All cables of a floor-mounted robot enter through one plate at the back of its base. Datum: floor level on the base's centre line; y across, z up.
- Base: opening 200 wide, from z 32 to 172; M5 threads at y ±112 (z 21, 104, 187) and y ±37 (z 21, 187). The face is 250 wide, from z 8 to 200.
- A rubber gasket lies between, with washers that limit its squeeze.
- Two size 16B sockets at y −42, z 138 and 68: cut-out 86 × 35, four M4 on 103 × 32. The upper one carries 400 V, and the earth lead of the base.
- Air union M14 at y 60, z 43.
- Battery cover centred on y 60, z 118: M4 on 74 × 111. A board of 70 × 96, its corners rounded to 3, passes through behind it.
- The sockets' levers are pulled by hand; IP54.
- 300 a year.

Screws for the sockets and the battery cover have to hold in the plate itself, because nobody can reach a nut behind it once it is mounted. So it is 4 mm thick, which gives an M4 thread more than five turns.

It is flat and full of cut-outs, so a laser cuts it from steel DC01 with no tooling; the twelve M4 threads are tapped in a jig, and it is powder-coated. Coated all over, it would have no sure earth: paint and gasket would part it from the base, and a chafed 400 V lead could make it live under the hand that pulls a lever. So the coating is masked off its back in a 14 mm circle round each of the ten M5 holes, where the gasket's steel washers, 12 mm across, join it to the base and its earth lead. They need bare iron on their other side too: the base's designer is asked to keep paint off its face in a 14 mm circle round each of the ten threads.

The outline, 246 × 187 mm, stays just inside the base's face. The ten screws lie at most 83 mm apart, to press the gasket evenly. The battery window is 74 × 100 mm, which lets the board through with 2 mm to spare on each side. Between it and the socket cut-outs 22 mm of plate remain. The air union has a 14.5 mm hole.

The model, in build123d:

```python
"""Connector plate, lying flat: x is the brief's y, across the base, and y its z, up from the floor; z = 0 is the back, on the gasket."""

import math
from build123d import *

CLEAR = {3: 3.4, 4: 4.5, 5: 5.5, 6: 6.6, 8: 9, 10: 11, 12: 13.5, 16: 17.5}
DRILL_POINT = 140


def moved(points, by):
    return [(x + by[0], y + by[1]) for x, y in points]


def top(z):
    return Plane((0, 0, z), (1, 0, 0), (0, 0, 1))


def outline(*corners):
    """A flat face through corners (x, y) or (x, y, radius)."""
    with BuildSketch() as flat:
        Polygon(*[c[:2] for c in corners], align=None)
        for x, y, *radius in corners:
            if any(radius):
                fillet(flat.vertices().sort_by_distance((x, y, 0))[0], radius[0])
    return flat.face()


def panel(x0, x1, y0, y1, r):
    return outline((x0, y0, r), (x1, y0, r), (x1, y1, r), (x0, y1, r))


def lathed(*corners):
    """The solid of a half section (r, z) or (r, z, radius) about Z."""
    return Solid.revolve(Plane.XZ * outline(*corners), 360, Axis.Z)


def cut(plane, points, tool):
    """Takes the tool out of the piece in hand at each point of the plane."""
    add([Location(plane) * Pos(*point) * tool for point in points], mode=Mode.SUBTRACT)


def point_of(d):
    return d / 2 / math.tan(math.radians(DRILL_POINT / 2))


def drilled(plane, points, d, depth):
    cut(plane, points, lathed((0, 0), (d / 2, 0), (d / 2, -depth), (0, -depth - point_of(d))))


PLATE_UNDER = 8
BOX_HALF = 125
BOX_TOP = 200
BOX_SCREWS = [(y, z) for y in (-112, 112) for z in (21, 104, 187)] + [(y, z) for y in (-37, 37) for z in (21, 187)]
PLATE_THICK = 4
PLATE_EDGES = (-BOX_HALF + 2, BOX_HALF - 2, PLATE_UNDER + 2, BOX_TOP - 3)
HAN_AT, HAN_CUT, HAN_SCREWS = [(-42, 138), (-42, 68)], (86, 35), [(x, y) for x in (-51.5, 51.5) for y in (-16, 16)]  # bulkhead housings of size 16B
BASE_AIR = (60, 43)
AIR_HOLE = 14.5
BOARD_AT = (60, 118)
BATTERY_WINDOW = (-37, 37, -50, 50)
BATTERY_SCREWS = [(x, y) for x in (-37, 37) for y in (-55.5, 55.5)]


def han_window():
    return panel(-HAN_CUT[0] / 2, HAN_CUT[0] / 2, -HAN_CUT[1] / 2, HAN_CUT[1] / 2, 2)


def connector_plate_outline():
    return (panel(*PLATE_EDGES, 5) - [Pos(*at) * han_window() for at in HAN_AT] - Pos(*BOARD_AT) * panel(*BATTERY_WINDOW, 7)).face()


PLATE_HOLES = [(CLEAR[5], BOX_SCREWS), (AIR_HOLE, [BASE_AIR])]  # round each of BOX_SCREWS the back stays bare of paint, 14 across, for the plate's earth
SOCKET_THREADS = [p for at in HAN_AT for p in moved(HAN_SCREWS, at)]
PLATE_THREADS = SOCKET_THREADS + moved(BATTERY_SCREWS, BOARD_AT)
face = connector_plate_outline()
thickness = PLATE_THICK
holes = PLATE_HOLES + [(4, PLATE_THREADS)]

with BuildPart() as piece:
    extrude(face, thickness, dir=(0, 0, 1))
    for d, points in holes:
        drilled(top(thickness), points, d, thickness)

result = piece.part
```
